Design the plate that closes the end of a frame channel, so that two lengths of frame can be bolted face to face. The frame sits on a combine's grain tank and is taken apart for shipping. With eight joints in a kit, that makes 1600 a year.

The channel is 90 mm high over its outside and 60 mm deep, of 3 mm steel, with 3 mm inside bend radii and one open side. From the top of the open side, the two bolts lie 28 mm in, at 24 and 66 mm down. They are 5/16 × 3/4 in flange bolts, with nuts 7.2 mm high. The mating plate is 5 mm thick with 9 mm holes.

The worst load comes when the collar is hoisted: take 1 kN across the joint. It works outdoors.

This is a flat plate welded inside the channel, so laser cutting alone makes it, from 5 mm S235.

The bolt limits the thickness. A 19 mm bolt less the 7.2 mm nut leaves 11.8 mm for both plates, and two plates of 5 mm use 10. The load asks for little: 500 N on each bolt over 7.9 × 5 mm is 13 MPa of bearing.

The channel is 84 mm high inside and 57 mm deep to the web. I make the plate 82.5 mm high, which leaves 0.75 mm above and below to line it up before welding, and the full 57 mm deep. Square back corners would foul the channel's 3 mm bends, so they are cut off by 4 mm. The two 9 mm holes match the mating plate.

The part in FreeCAD (millimetres):

```python
"""End plate. Fills the channel; its back corners clear the bends."""

import FreeCAD as App
import Part
from FreeCAD import Vector

PLATE = 3
LUG_T = 5
BEND = 3
BOLT_HOLE = 9
FRAME_H, FRAME_W = 90, 60
JOINT_BOLTS = [(28, -24), (28, -66)]
FIT_UP = 0.75  # over and under each plate that is welded into the channel

x0 = -LUG_T / 2
back = FRAME_W - PLATE
top = -(PLATE + FIT_UP)
bottom = -FRAME_H + PLATE + FIT_UP
corner = BEND + 1

outline = Part.makePolygon([
    Vector(x0, 0, bottom),
    Vector(x0, back - corner, bottom),
    Vector(x0, back, bottom + corner),
    Vector(x0, back, top - corner),
    Vector(x0, back - corner, top),
    Vector(x0, 0, top),
    Vector(x0, 0, bottom),
])
plate = Part.Face(outline).extrude(Vector(LUG_T, 0, 0))

for y, z in JOINT_BOLTS:
    plate = plate.cut(
        Part.makeCylinder(BOLT_HOLE / 2, LUG_T + 2, Vector(x0 - 1, y, z), Vector(1, 0, 0))
    )

result = plate
Part.show(result)
```
